A rover's scanner turret is a tube bonded onto a wider round base. The joint between them is open to view and to splashing. Design a band that covers it.

- Tube: 52 mm outside diameter, upright on the base. A fine decorative groove runs round it 11.6 mm above the base and should stay visible.
- Base: flat on top. Notches in its edge begin at a diameter of 59 mm and should stay clear.
- Higher up, the turret has a window ring 55 mm across, which is fitted after the band; the band should look like its partner.
- No load beyond handling.
- Rain, sun and dust.
- One to a rover, 40 a year.

Nothing loads this ring, so looks and the glue joint set its sizes. The bore is 52.2 mm, which leaves 0.1 mm all round for adhesive on the tube. Sintering can leave the bore some 0.3 mm small, so each ring is tried on its tube dry, and the bore sanded if it binds. The outside is 55.6 mm, close to the window ring above and well inside the notches in the base.

That gives a wall of 1.7 mm, stiff enough to handle and to slide down over the tube without going oval. At 4 mm high it covers the joint and ends far below the groove. Both outer edges have a 0.5 mm chamfer, so it can go on either way up.

It is sintered in PA12 and painted, which protects it from the sun. A ring this small fits among other nylon pieces in a print run and costs next to nothing.

CAD program (build123d, mm):

```python
"""Low band."""

from build123d import *

LEAD = 0.5  # chamfer of the two outer edges
TURRET_D = 52
BAND_D = 55
LOW_BAND = 4


def turned(*corners, mode=Mode.ADD):
    """Revolves a half section about z. A corner is (diameter, z), or (diameter, z, chamfer)."""
    with BuildSketch(Plane.XZ) as half:
        Polygon(*[(c[0] / 2, c[1]) for c in corners], align=None)
        for d, z, size in (c for c in corners if len(c) > 2):
            chamfer(half.vertices().sort_by_distance((d / 2, z, 0))[0], size)
    revolve(half.sketch, Axis.Z, mode=mode)


with BuildPart() as band:
    turned((TURRET_D + 0.2, 0), (BAND_D + 0.6, 0, LEAD), (BAND_D + 0.6, LOW_BAND, LEAD), (TURRET_D + 0.2, LOW_BAND))

result = band.part
```
